Closes the electronics end of a robot joint; a technician takes it off to reach the wires. 12,000 a year. Heights are from the joint's centre, along its barrel axis.

The barrel is Ø118 with a 3 mm wall. Its rim is cut at 15°, highest at 0° over the joint's side port, and crosses the axis at 45.8. A 3 mm foam gasket lies on the rim and must be closed to 2 mm all round. Four M3 threaded posts, on radius 48.5 at 45°, 135° and so on, end at height 75. Their M3 x 8 screws carry 0.5 mm sealing washers.

Board, plugs and wires need free room up to height 72. Some of the board's heat ends up in the air inside. The joint moves beside people, in splashing water.

At 12,000 a year a thin shell with pockets and grooves is a die casting, in A380.

The posts set the height. Pads inside the cap land on them at 75, so the gasket's gap is 2 mm along the axis however hard the screws are turned. Square to the slanted rim that is 1.93 mm, near enough to 2 for foam. The skirt follows the 15° rim and laps 1.8 mm over the barrel, which sheds water before it meets the foam.

The crown stands at 82.5 with a 10 mm round at its edge, for the people nearby. Inside, the ceiling is at 78.6, clear of the wires. Grooves 1.5 mm deep at 4 mm pitch add about 60% to the surface they cover and leave 2.4 mm of metal below. They stop short of the screws and of a plain field in the middle.

Screw heads sit in 11 mm pockets open to the side. Their holes are cored, 3.4 to 4.1 mm, and need no drilling. Outer walls lean 1°, inner ones 1.5°.

The part in FreeCAD (millimetres):

```python
"""Large cap."""

import FreeCAD as App
import Part
from FreeCAD import Vector
from math import cos, radians, sin, sqrt, tan

DRAFT = 1.5
CLEARANCE = {2: 2.2, 2.5: 2.7, 3: 3.4, 4: 4.5}
SLANT = 15
CAP_LAP = 1.8
CAP_WALL = 2.4
GASKET_T = 3
GASKET_SQUEEZE = 1
CAP_SCREW = 3


def spaced(count, start=0.0):
    return [start + 360 * k / count for k in range(count)]


def polar(r, angle):
    return r * cos(radians(angle)), r * sin(radians(angle))


def lean(depth, angle=DRAFT):
    return depth * tan(radians(angle))


barrel_d, port_d = 118, 116
skirt_z, skirt_d, cap_z, cap_round = 44, 122, 82.5, 10
post_r, cap_angles, cap_pocket, cap_seat_z = 48.5, spaced(4, 45), 11, 78.5
plate_z = 35
cap_post = 40

# The levels along the module's axis that follow from its sizes
post_z = plate_z + cap_post
rim_z = skirt_z + CAP_LAP

GROOVE_PITCH, GROOVE_W, GROOVE_DEPTH, GROOVE_FIRST, GROOVES = 4, 2.2, 1.5, -47, 25  # cooling grooves of the large cap
FIELD_X, FIELD_HALF = (-11, 9), (22, 44)  # its plain field, a trapezium


def slot_wire(start, end, width):
    """A level slot with round ends about start and end."""
    along = (end - start).normalize() * (width / 2)
    across = Vector(-along.y, along.x, 0)
    return Part.Wire([
        Part.LineSegment(start - across, end - across).toShape(),
        Part.Arc(end - across, end + along, end + across).toShape(),
        Part.LineSegment(end + across, start + across).toShape(),
        Part.Arc(start + across, start - along, start - across).toShape(),
    ])


def sunk_slot(start, end, width, depth, taper):
    """A slot that goes down from start and end and narrows with its depth."""
    down = Vector(0, 0, -depth)
    top = slot_wire(start, end, width)
    bottom = slot_wire(start + down, end + down, width - 2 * lean(depth, taper))
    return Part.makeLoft([top, bottom], True, True)


def slots(r0, r1, width, angles, z, depth, taper):
    """Radial slots with round ends about r0 and r1."""
    return [sunk_slot(Vector(*polar(r0, a), z), Vector(*polar(r1, a), z), width, depth, taper) for a in angles]


def round_top(cone, radius):
    """Fillet the upper rim of a cone."""
    rim = max(cone.Edges, key=lambda e: e.CenterOfMass.z)
    return cone.makeFillet(radius, [rim])


def slanted(z):
    """The plane of a cap's rim, crossing the axis at z."""
    return App.Placement(Vector(0, 0, z), App.Rotation(Vector(0, 1, 0), -SLANT))


def oval(d, z):
    """What the slanted rim cuts from a barrel of diameter d."""
    r = d / 2
    ellipse = Part.Ellipse(Vector(r, 0, z + lean(r, SLANT)), Vector(0, r, z), Vector(0, 0, z))
    return Part.Wire([ellipse.toShape()])


def cap_grooves():
    """The large cap's grooves, which stop short of its plain field and its screw pockets."""
    grooves = []
    for k in range(GROOVES):
        x, keep_off = GROOVE_FIRST + k * GROOVE_PITCH, cap_pocket / 2 + 3
        px, py = polar(post_r, cap_angles[0])
        end = port_d / 2 if abs(abs(x) - px) >= keep_off else py - sqrt(keep_off**2 - (abs(x) - px) ** 2)
        spans = [(-end, end)]
        if FIELD_X[0] <= x <= FIELD_X[1]:
            start = FIELD_HALF[0] + (FIELD_HALF[1] - FIELD_HALF[0]) * (x - FIELD_X[0]) / (FIELD_X[1] - FIELD_X[0])
            spans = [(-end, -start), (start, end)]
        for y0, y1 in spans:
            grooves.append(sunk_slot(Vector(x, y0, cap_z), Vector(x, y1, cap_z), GROOVE_W, GROOVE_DEPTH, 10))
    return grooves


def cap_room():
    ceiling, low = cap_z - CAP_WALL - GROOVE_DEPTH, skirt_z - lean(skirt_d / 2, SLANT) - 1
    r, ledge = port_d / 2 - CAP_WALL - 0.2, rim_z + GASKET_T - GASKET_SQUEEZE
    room = Part.makeCone(r + lean(ceiling - low), r, ceiling - low, Vector(0, 0, low))
    room = round_top(room, max(cap_round - 4, 5))
    pads = slots(post_r, skirt_d / 2, cap_pocket + 2, cap_angles, ceiling, ceiling - post_z, 6)
    room = room.cut(pads)
    lap = Part.makeLoft([oval(barrel_d + 1, skirt_z - 1), oval(barrel_d + 0.3, ledge)], True, True)
    return room.fuse(lap).removeSplitter()


def cap_pin(angle):
    """A cored screw hole."""
    r = CLEARANCE[CAP_SCREW] / 2
    return Part.makeCone(r + 0.35, r, cap_seat_z - post_z, Vector(*polar(post_r, angle), post_z))


def make_cap():
    r, low = port_d / 2, skirt_z - lean(skirt_d / 2, SLANT)
    cap = Part.makeCone(r + lean(cap_z - low, 1), r, cap_z - low, Vector(0, 0, low))
    cap = round_top(cap, cap_round)
    above = Part.makeBox(200, 200, 100, Vector(-100, -100, 0))
    cap = cap.common(above.transformed(slanted(skirt_z + 1).toMatrix()))
    bead = ((skirt_d, 0), (skirt_d - 0.4, 4.2), (skirt_d - 1.6, 5.8), (port_d - 1, 8.5))
    cap = cap.fuse(Part.makeLoft([oval(d, skirt_z + z) for d, z in bead], True, True)).removeSplitter()
    cap = cap.cut(cap_grooves())
    pockets = slots(post_r, skirt_d / 2, cap_pocket, cap_angles, cap_z, cap_z - cap_seat_z, 8)
    cap = cap.cut(pockets)
    cap = cap.cut(cap_room())
    cap = cap.cut([cap_pin(a) for a in cap_angles])
    return cap.removeSplitter()


result = make_cap()
Part.show(result)
```
